We need the impeller of an oven's convection fan. It draws air in through slots in the middle of a baffle box and throws it out through slots in the box's edges.

Datum is the shoulder of the motor's shaft. Ahead of it the shaft is 6 mm in diameter with a flat 2.5 mm from the axis, and has 9 mm of M6 thread. A 6 mm high nut goes on it. The oven's back wall is 7 mm behind the shoulder, and the baffle's front 25 mm ahead of it. Inside, the box is 300 mm wide and 230 mm high, with the shaft in its centre. The intake slots reach from 24 to 64 mm from the axis.

The motor takes 30 W. The air is normally up to 290 °C, or 350 °C in a fault, and greasy. One per oven, 3,000 a year.

Rivets or welds would be extra joints to work loose in the heat, so hub and blades are one piece of 1 mm stainless 304, cut flat and folded. It needs no coat that could flake into food.

A 74 mm disc carries eight arms, each 14 mm wide at its root. On each arm a blade 18 mm high stands up between 46 and 75 mm from the axis. The blades overlap the outer part of the intake slots and throw the air toward the box's edges. They end 7 mm short of the baffle.

The arms' corners sweep a circle of about 153 mm, which leaves 38 mm to the box above and below for the air to turn. The bore is 6.2 mm with a flat 2.6 mm from its centre. The flat takes the drive, so the nut only has to clamp. Disc and nut use 7 of the 9 mm of thread.

The part in OpenSCAD (millimetres):

```openscad
/*
Impeller.
*/

$fn = 96;

T = 1;  // sheet, bent to an inside radius of one thickness
FAN_D = 150;
FAN_BLADES = 8;
FAN_BLADE_H = 18;

BLADE_X = 46;  // where the upright part of a blade begins
HUB_D = 74;
eps = 0.01;

function arc(c, r, from, to, n = $fn / 4) =
    [for (i = [0:n]) let (a = from + (to - from) * i / n) c + r * [cos(a), sin(a)]];

module blade() {
    translate([BLADE_X, 0, 0])
        rotate([90, 0, 90])
            linear_extrude(FAN_D / 2 - BLADE_X)
                polygon(concat(
                    [[-10, 0]],
                    arc([-2 * T, 2 * T], 2 * T, -90, 0),
                    [[0, FAN_BLADE_H], [-T, FAN_BLADE_H]],
                    arc([-2 * T, 2 * T], T, 0, -90),
                    [[-10, T]]
                ));
    translate([0, -16, 0])
        cube([FAN_D / 2, 16 - 2 * T, T]);
}

// keyed by the flat on the motor's shaft
module bore() {
    difference() {
        circle(3.1);
        translate([0, 4.6])
            square([8, 4], center = true);
    }
}

module impeller() {
    difference() {
        union() {
            cylinder(d = HUB_D, h = T, $fn = 192);
            for (i = [0:FAN_BLADES - 1])
                rotate(i * 360 / FAN_BLADES)
                    blade();
        }
        translate([0, 0, -eps])
            linear_extrude(T + 2 * eps)
                bore();
    }
}

impeller();
```
